- Gives a stone slab a strong M5 thread, so that a plastic foot can be screwed to its underside and removed again.
- Datum: the stone's underside. A blind hole on the axis goes 21 mm into the stone, 12.2 mm across. The stone itself cannot be threaded.
- On the other side, the foot's flange lies on the stone: 2.5 mm thick (+0.1/0), with a 15 mm hole on the same axis.
- A washer, 20 mm across, 1.2 mm thick and with a 5.3 mm bore, covers that hole. An M5 x 12 screw passes through it and is tightened to 3 N m, about 3 kN.
- The preload must not rest on the plastic or on the joint with the stone. The flange may be pinched by 0.2 mm at most.
- Worst pull: 88 N, when the upturned table, up to 9 kg with the densest stone, is picked up by one foot.
- Indoor air; the stone is washed before assembly.
- 4,000 a year.

The 3 kN has to close on metal, so the insert gets a collar that stands on the stone inside the flange's hole. It is 14.5 mm across and 2.45 mm high. The washer pinches the flange by 0.05 to 0.15 mm and then seats on the collar. The collar also sets the depth while the epoxy cures.

The shank is 11.8 mm across and 20 mm long, which leaves a 0.2 mm bond line. Even the screw's whole 3 kN would shear it at only 3,000 / (π x 11.8 x 20) = 4 MPa. Three grooves, 2 mm wide and 0.9 mm deep, key the epoxy.

The thread is tapped 16 mm deep in a hole drilled 18.5 mm, and the screw enters 10.8 mm. About 4 mm of solid metal closes the end, so epoxy cannot get into the thread.

All of this is round, so it is turned from bar in one chucking. Stainless 303 cuts freely and does not rust in indoor air.

CAD program (FreeCAD, mm):

```python
"""Insert. Grooved blind nut. Its collar lies on the stone while the epoxy cures, and takes the screw's clamp; the mouth is z = 0."""

import FreeCAD as App
import Part
from FreeCAD import Vector

INSERT_D, INSERT_L, INSERT_CHAMFER = 11.8, 20, 0.5  # the shank in the stone
GROOVE_D, GROOVE_W, GROOVES = 10, 2, (8, 13, 18)  # keys for the epoxy
TAP_DRILL, DRILL_DEPTH, TAP_DEPTH, MOUTH_D = 4.2, 18.5, 16, 5.6
SCREW_D = 5
WALL = 2.5
FLANGE_T = WALL
NIP = 0.05  # the washer squeezes the flange so far, then seats on the insert's collar
COLLAR_D, COLLAR_H = 14.5, FLANGE_T - NIP

ORIGIN = Vector(0, 0, 0)
DOWN = Vector(0, 0, -1)


def circles_at(shape, z):
    """The round edges at one height."""
    return [e for e in shape.Edges if isinstance(e.Curve, Part.Circle) and abs(e.CenterOfMass.z - z) < 0.01]


collar = Part.makeCylinder(COLLAR_D / 2, COLLAR_H, ORIGIN, DOWN)
shank = Part.makeCylinder(INSERT_D / 2, INSERT_L, Vector(0, 0, -COLLAR_H), DOWN)
nut = collar.fuse(shank).removeSplitter()
nut = nut.makeChamfer(INSERT_CHAMFER, circles_at(nut, 0) + circles_at(nut, -COLLAR_H - INSERT_L))

for z in GROOVES:
    base = Vector(0, 0, -z - GROOVE_W / 2)
    ring = Part.makeCylinder(COLLAR_D / 2, GROOVE_W, base).cut(Part.makeCylinder(GROOVE_D / 2, GROOVE_W, base))
    nut = nut.cut(ring)

nut = nut.cut(Part.makeCylinder(TAP_DRILL / 2, DRILL_DEPTH, ORIGIN, DOWN))
nut = nut.cut(Part.makeCylinder(SCREW_D / 2, TAP_DEPTH, ORIGIN, DOWN))
nut = nut.cut(Part.makeCone(MOUTH_D / 2, 0, MOUTH_D / 2, ORIGIN, DOWN))  # 90 degree countersink

result = nut.removeSplitter()
Part.show(result)
```
